This cover keeps fingers and dirt out of the gear pair that rolls a robot's forearm, and it carries the roll's home sensor. Measured forward from the elbow's front plate, a Ø59.1 wheel turns on the roll axis from 2 to 10.5 mm, and the Ø59 forearm goes on from there; a Ø23.4 pinion, 38.25 mm above that axis, ends at 10 mm and its shaft at 10.5 mm. A flag on the forearm sweeps a radius of 39.8 mm from 13.9 mm onward. The plate offers holes for 2.9 mm tapping screws at 26.5 mm each side and 25.5 mm below the axis, and M3 threads at 15 mm each side and 46.5 mm above. The sensor's holder needs a flat 33.3 mm to the left of the axis, looking forward, with two M3 threads 15 mm apart, 8.5 mm ahead of the plate. Fifty a year, indoors, with no load but a knock.

The shape follows what turns inside it: a ring round the wheel and a lobe over the pinion. At 50 a year and with no real load, that is a PETG print, made on its rim with a support in the pinion's pocket.

The ring's bore is Ø60.8, which clears the wheel by 0.85 mm and lets the forearm pass out through it; the wall is 3.1 mm. The pinion's pocket is Ø25 and ends 0.5 mm beyond the pinion's shaft, behind a 2 mm front wall.

The flag limits the depth. Within 40.2 mm of the axis the cover stops 13 mm ahead of the plate, 0.9 mm short of the flag. Only above that radius does the lobe swell forward, to 19.5 mm.

Two 4.4 mm ears take the tapping screws, and two sunk M3 screws hold the lobe. The sensor's flat has short 3 mm inserts, because little more than that lies between it and the bore.

The part in FreeCAD (millimetres):

```python
"""Gear cover.

The roll axis is the x axis, with x to the rear, y to the right (looking forward) and z up. The elbow's front plate lies at x = -31.5.
"""

import FreeCAD as App
import Part
from FreeCAD import Vector
from math import cos, radians, sin, sqrt

LEAD = 0.4
M3_CLEAR = 3.4
M3_HEAD = 6.2  # counterbore
M3_INSERT = 4
FACE = 42.3
OUT_L = 14
SOCKET = 47.4
SOCKET_FLOOR, SOCKET_MOUTH = 3.5, 26
SPUR_MODULE, PINION, WHEEL = 1.5, 13, 38
SPUR_CENTRES = SPUR_MODULE * (PINION + WHEEL) / 2
PLATE_FRONT = -31.5
RING_R = 33.5
ROLL_NOSE = PLATE_FRONT + SOCKET_FLOOR
SIDE_FLAT = 33.3
LOBE_TOP = SPUR_CENTRES + FACE / 2
EAR, EAR_T, COVER_SCREW, COVER_GRIP = (26.5, -25.5), 4.4, (15, 46.5), 7
COVER_FRONT, COVER_CROWN, COVER_BORE, FLAG_SWEEP = -44.5, -51, 30.4, 40.2
HOLDER_X = -40
HOLDER_SCREWS = 7.5
COVER_DIMPLE = (-41.5, 157)  # x, angle
X, Y = Vector(1, 0, 0), Vector(0, 1, 0)


def polar(r, angle):
    return r * cos(radians(angle)), r * sin(radians(angle))


def at_x(x, points):
    return [Vector(x, a, b) for a, b in points]


def mirrored(point):
    """A point and its mirror image about the z axis."""
    return [point, (-point[0], point[1])]


def outline(x, side, bottom, top, r):
    """A rounded rectangle across the x axis, from -side to side."""
    k = r * (1 - sqrt(0.5))
    p = at_x(x, [
        (side, bottom + r), (side, top - r), (side - k, top - k),
        (side - r, top), (r - side, top), (k - side, top - k),
        (-side, top - r), (-side, bottom + r), (k - side, bottom + k),
        (r - side, bottom), (side - r, bottom), (side - k, bottom + k),
    ])
    edges = []
    for i in range(0, 12, 3):
        edges.append(Part.LineSegment(p[i], p[i + 1]).toShape())
        edges.append(Part.Arc(p[i + 1], p[i + 2], p[(i + 3) % 12]).toShape())
    return Part.Wire(edges)


def along_x(wire, length):
    return Part.Face(wire).extrude(X * length)


def hole(points, way, d, depth):
    return [Part.makeCylinder(d / 2, depth, p, way) for p in points]


half, pinion_front = SOCKET / 2, ROLL_NOSE - OUT_L

ring = Part.makeCylinder(RING_R, PLATE_FRONT - COVER_FRONT, Vector(COVER_FRONT, 0, 0), X)
ring = ring.makeFillet(2.2, [e for e in ring.Edges if abs(e.CenterOfMass.x - COVER_FRONT) < 0.01])

# the two lobes that the elbow's plate and the gear cover share
back = COVER_FRONT + 2.2
elbow = Part.makeCylinder(RING_R, PLATE_FRONT - back, Vector(back, 0, 0), X)
elbow = elbow.fuse(along_x(outline(back, half, 0, LOBE_TOP, 5), PLATE_FRONT - back)).removeSplitter()
elbow = elbow.makeFillet(10, [
    e for e in elbow.Edges
    if abs(abs(e.CenterOfMass.y) - half) < 0.01 and 0 < e.CenterOfMass.z < RING_R
])

# the upper lobe swells forward over the pinion
lobe = [(COVER_FRONT + 5, 0), (COVER_FRONT, 2), (COVER_FRONT - 4, 6.5), (COVER_CROWN, 12)]
sections = [outline(x, half - inset, 12, LOBE_TOP - inset * 0.8, 5) for x, inset in lobe]
swell = Part.makeLoft(sections, True, False, False, 8)
# its root stays inside the elbow's outline
swell = swell.common(Part.makeBox(
    COVER_FRONT + 3 - (COVER_CROWN - 1), 2 * SOCKET, 2 * LOBE_TOP, Vector(COVER_CROWN - 1, -SOCKET, 0)
))

ears = along_x(outline(PLATE_FRONT - EAR_T, EAR[0] + 4.5, EAR[1] - 4.5, 0, 4.5), EAR_T)
holder = Part.makeBox(PLATE_FRONT - COVER_FRONT - 1, SIDE_FLAT, 22, Vector(COVER_FRONT + 1, -SIDE_FLAT, -11))

cover = ring
for shape in (elbow, swell, ears, holder):
    cover = cover.fuse(shape).removeSplitter()

cuts = [
    Part.makeCone(FLAG_SWEEP + 6, FLAG_SWEEP, COVER_FRONT - COVER_CROWN + 1, Vector(COVER_CROWN - 1, 0, 0), X),
    Part.makeBox(PLATE_FRONT - COVER_FRONT, RING_R + 1 - SIDE_FLAT, 22, Vector(COVER_FRONT, -RING_R - 1, -11)),
]
cuts += hole([Vector(COVER_FRONT, 0, 0)], X, 2 * COVER_BORE, -COVER_FRONT)
cuts.append(Part.makeCone(COVER_BORE + LEAD, COVER_BORE, LEAD, Vector(COVER_FRONT, 0, 0), X))
cuts += hole([Vector(PLATE_FRONT, 0, SPUR_CENTRES)], -X, SOCKET_MOUTH - 1, PLATE_FRONT - pinion_front + 0.5)
for points, grip in ((mirrored(EAR), EAR_T), (mirrored(COVER_SCREW), COVER_GRIP)):
    cuts += hole(at_x(PLATE_FRONT, points), -X, M3_CLEAR, grip)
    cuts += hole(at_x(PLATE_FRONT - grip, points), -X, M3_HEAD, 20)
for seat in at_x(COVER_FRONT, mirrored(COVER_SCREW)):
    cuts.append(Part.makeCone(M3_HEAD / 2, M3_HEAD, 7, seat, -X))
cuts += hole([Vector(HOLDER_X, -SIDE_FLAT, s * HOLDER_SCREWS) for s in (-1, 1)], Y, M3_INSERT, 6)
cuts += hole(
    at_x(COVER_DIMPLE[0], [polar(RING_R - 1.8, COVER_DIMPLE[1])]),
    Vector(0, *polar(1, COVER_DIMPLE[1])), 2.5, 3,
)
for tool in cuts:
    cover = cover.cut(tool)

result = cover.removeSplitter()
Part.show(result)
```
